- What it does: joins the tops of a van's two sensor mast tubes and gives a footing to the lug that braces them to the cargo box.
- Datum: the midpoint between the tubes, at their top ends.
- Tubes: steel, 40 mm fore and aft by 30 mm across, 2 mm wall, centred 90 mm left and right, both cut level.
- Lug: an upright steel plate 5 mm thick and 40 mm long fore and aft. It stands 2.5 to 7.5 mm right of the datum. Its bolt is about 46 mm above its foot.
- Load: 10 kg of mast and sensors at 3 g, so 300 N fore and aft at that bolt.
- Room: the box wall is 45 mm behind the datum.
- Damp air; 500 a year.

The brace pulls at the middle, but the tubes stand at the sides, so this part works mainly in twist. A flat plate is enough: 300 N at 46 mm is 14 N m, half to each side. In a section 48 x 5 mm that makes under 20 MPa of shear.

I cut it by laser from 5 mm S235, the same thickness as the lug, so that their weld joins equal sheets. It measures 48 x 218 mm. That is 4 mm beyond the tubes all round, a ledge for a fillet weld that also closes the tubes' open tops against water. Its rear edge stays 21 mm from the box wall.

It has no holes and no folds. The corners are rounded to 6 mm so that paint holds on them.

The model, in FreeCAD:

```python
"""Mast plate."""

import FreeCAD as App
import Part
from FreeCAD import Vector

MOUNT_T = 5
MAST_Y = 90
MAST = 30
MAST_DEEP = 40


def block(xs, ys, zs, r=0):
    """A block between limits (a single number stands for plus and minus); r rounds its upright edges."""
    (x0, x1), (y0, y1), (z0, z1) = (sorted(v) if isinstance(v, tuple) else (-v, v) for v in (xs, ys, zs))
    box = Part.makeBox(x1 - x0, y1 - y0, z1 - z0, Vector(x0, y0, z0))
    if r:
        upright = [e for e in box.Edges if e.BoundBox.ZLength > (z1 - z0) / 2]
        box = box.makeFillet(r, upright)
    return box


cap = block(MAST_DEEP / 2 + 4, MAST_Y + MAST / 2 + 4, (0, MOUNT_T), 6)

result = cap
Part.show(result)
```
